Children fill this toy's water tank with the toy upside down, then push in a plug and turn it over. Design the plug.

Datum: the end face of the filler neck, which is 8.8 mm across and flush with the toy's underside; z points into the tank. The bore is 6.5 mm and hard plastic. The lowest parts of the underside stand out 3.5 mm, and the plug must not drag on the floor.

The tank is tight everywhere else. So air has to escape while the plug goes in, and has to get back in as 5 ml of water is used up, yet the water must not run out. It stands up to 41.5 mm above the datum. A six-year-old must be able to pull the plug without a tool. 100,000 a year.

Sealing a hard bore by hand force asks for something soft that stays soft in water: silicone, pressed in a mould. The stem is 7.3 mm across, 0.8 more than the bore, and 5 mm long with a tapered tip. It is hollow from outside with a wall of about 1 mm, so it gives way easily.

Air passes through a 0.4 mm pinhole in the stem's inner end. Surface tension holds about 4 × 0.072 / 0.0004 = 720 Pa there. A full tank puts 37 mm of water on it, 360 Pa, so it shouldn't run, though shaking may cost a drop. As the plug goes in, the hole is uppermost and lets the trapped air out.

The flange is 11.5 mm across, covers the neck and is only 1.2 mm thick, well clear of the floor. A flat tab, 5 mm wide, reaches 5 mm past it for the fingers. A tab level with the flange would fail the child: it would lie against the underside with no gap beneath it, and a reach of 2.6 mm would be too short to pinch. So the tab lies lower by its own thickness, at z = -1.2 to -2.4, and starts 3 mm from the plug's axis, where it joins the flange's outer face and leaves the hollow open. This leaves a 1.2 mm gap, where a fingertip can lift the soft tab, and the tab still stays 1.1 mm short of the lowest parts of the underside.

CAD program (build123d, mm):

```python
"""Filler plug."""

import math
from build123d import *

DRAFT = 0.6
PLUG_D = 11.5
PLUG_STEM = 7.3
VENT_D = 0.4  # a pinhole in the plug, the tank's only vent: it lets air out as the plug goes in, and in as the water goes


def tan(angle):
    return math.tan(math.radians(angle))


def inset(points, by):
    """An outline moved inward."""
    way = math.copysign(1, sum(a[0] * b[1] - b[0] * a[1] for a, b in zip(points, points[1:] + points[:1])))
    moved = []
    for before, p, after in zip(points[-1:] + points[:-1], points, points[1:] + points[:1]):
        u, v = (Vector(*p) - Vector(*before)).normalized(), (Vector(*after) - Vector(*p)).normalized()
        step = (u + v) * (way * by / (1 + u.dot(v)))
        moved.append((p[0] - step.Y, p[1] + step.X))
    return moved


def prism(points, root, tip, draft=DRAFT, plane=Plane.XY):
    """A polygon drawn from root to tip along the plane's normal, narrowing by its draft."""
    ends = [(root, points), (tip, inset(points, abs(tip - root) * tan(draft)))]
    return Solid.make_loft([Wire.make_polygon([plane.from_local_coords((*p, z)) for p in outline]) for z, outline in ends], ruled=True)


def turned(profile):
    """A solid of revolution about z from (radius, z) corners; a third number rounds its corner."""
    with BuildPart() as part:
        with BuildSketch(Plane.XZ) as section:
            Polygon(*[corner[:2] for corner in profile], align=None)
            for r, z, radius in (corner for corner in profile if len(corner) == 3):
                fillet(section.vertices().sort_by_distance((r, z, 0))[0], radius)
        revolve(axis=Axis.Z)
    return part.part


r = PLUG_STEM / 2
with BuildPart() as plug:
    add(turned([(VENT_D / 2, 4.7), (0.8, 3.6), (r - 1, 3.6), (r - 0.9, -1.2), (PLUG_D / 2, -1.2), (PLUG_D / 2, 0), (r, 0), (r, 4.2), (r - 0.6, 5), (VENT_D / 2, 5)]))
    add(prism([(-2.5, 3), (2.5, 3), (2.5, PLUG_D / 2 + 5), (-2.5, PLUG_D / 2 + 5)], -1.2, -2.4, 0))  # to pull it by; a fingertip gets under it, as it stands off the underside

result = plug.part
```
